In a 50 ohm coaxial surge arrester working to 6 GHz, a bush centres the inner contact at each end. One design must serve both places, which makes 20,000 a year.

Measured from the bush's rear face, toward the connector:

- The body's bore is 7.8 mm up to 6 mm, then steps down to 7.0 mm.
- The contact's shoulder, 3.04 mm across, rests at 8 mm. Behind it come a 2.37 mm neck, 2.5 mm long, a 2.6 mm barb, and four 2.3 mm spring jaws that end at 0.3 mm. Each jaw moves outward by 0.05 mm and must also follow some run-out of the part plugged into it.
- A flat end, made up of a ceramic disc in a metal rim from 7.5 to 8.6 mm across, stands 0.1 mm behind the rear face.

The bush takes the push and pull of mating in both directions, and must lose little signal. Temperatures run from -40 to +70 °C.

Low loss and low permittivity at 6 GHz point to PTFE. It is also soft enough to let a barb through and then close behind it. The bush is turned and drilled from rod.

The rear 6 mm is 7.85 mm across, a light press in the 7.8 mm bore. The 2 mm nose is 6.9 mm and passes freely into the line. The step between them stops the bush when the contact is pulled; when it is pushed, the rear face meets the flat end behind it after 0.1 mm.

A 2.3 mm bore grips the contact's neck over the front 2.5 mm. Behind it the bore widens to 2.65 mm for 5.5 mm. The edge between the two holds the barb, and the jaws get 0.17 mm of room all round. With a straight bore they could not spring.

CAD program (OpenSCAD, mm):

```openscad
// Insulator.

$fn = 96;
eps = 0.01;

line_d = 7.0;
insulator_seat_d = 7.8;
insulator_seat_l = 6;
insulator_l = 8;
insulator_d = insulator_seat_d + 0.05;
insulator_nose_d = line_d - 0.1;
insulator_bore = 2.3;
grip_l = 2.5;
jaw_room_d = 2.65;

difference() {
    union() {
        cylinder(d = insulator_d, h = insulator_seat_l);
        cylinder(d = insulator_nose_d, h = insulator_l);
    }
    translate([0, 0, -eps])
        cylinder(d = insulator_bore, h = insulator_l + 2 * eps);
    // Room for the contact's jaws to spring
    translate([0, 0, -eps])
        cylinder(d = jaw_room_d, h = insulator_l - grip_l + eps);
}
```
